Two of these in each desk, 400 a year, slide forward out of the case and hold a lowered flap level. Measure from the case front. The channel is 22.5 mm wide, 19 mm high and free to 365 mm back. The flap, hinged at the front, reaches 292 mm out, and its underside lies 19 mm above the channel's floor. Both bars together must hold 200 N on its edge. An 8 mm stop peg runs in a slot in the channel's inner wall, from 96 to 324 mm on the right of the desk and from 76 to 304 mm on the left. A felt pad, 40 mm long and 2 mm thick, goes on top near the tip to spare the flap's varnish, and a knob on an M4 hanger bolt goes in the front end.

Bending where the bar leaves the case decides it: 200 × 292 / 2 = 29.2 Nm each. A section of 21.5 by 18.5 mm fills the channel with 0.5 mm of play, and the stress is about 24 MPa, which suits straight-grained beech. The slots allow 220 mm of travel, so a bar 360 mm long keeps 140 mm inside.

The top falls away toward the felt, so the pad touches the flap and the wood doesn't. This taper starts 200 mm from the tip, and the section at the case front is still full when the bar is out. Two blind peg holes, one in each flank and 20 mm apart, let the same bar serve right and left. They stop 5.5 mm short of the far face, which keeps glue out of the channel.

CAD program (CadQuery, mm):

```python
"""Loper."""

import cadquery as cq

DEPTH = 400
DECK = 744
POST = 40
DECK_T = 22
SPAN = DEPTH - 2 * POST
UNDER_DECK = DECK - DECK_T
FIT = 0.2
PLAY = 0.5
DOWEL_D = 8
LOPER_W, LOPER_Z = 21.5, 703
LOPER_TRAVEL = 220
LOPER_H, LOPER_L = UNDER_DECK - PLAY - LOPER_Z, POST + SPAN
STOP_Y = POST + (SPAN + LOPER_TRAVEL) / 2  # a dowel in the loper's side runs in the housing's slot
STOP_SHIFT, STOP_IN = 10, 16  # two staggered blind holes serve right and left, and keep its glue out of the channel
FELT_T = 2
FELT_L = 40
FELT_Y = 8
RELIEF, RELIEF_L = 1, 200  # the loper's top falls from full depth to the felt
KNOB_IN = 6
HANGER_L = 30

seat, nose = LOPER_H - FELT_T, LOPER_H - RELIEF
loper = (
    cq.Workplane("YZ")
    .polyline([(0, 0), (LOPER_L, 0), (LOPER_L, LOPER_H), (RELIEF_L, LOPER_H), (FELT_Y + FELT_L, seat),
               (FELT_Y - FIT, seat), (FELT_Y - FIT, nose), (0, nose)])
    .close()
    .extrude(LOPER_W / 2, both=True)
)
for s in (1, -1):
    loper = loper.cut(
        cq.Workplane("YZ", origin=(-s * LOPER_W / 2, STOP_Y + s * STOP_SHIFT, LOPER_H / 2))
        .circle(DOWEL_D / 2)
        .extrude(s * STOP_IN)
    )
loper = loper.cut(
    cq.Workplane("XZ", origin=(0, 0, LOPER_H / 2))
    .circle(2.8 / 2)
    .extrude(-(HANGER_L - KNOB_IN + 2))
)

result = loper
```
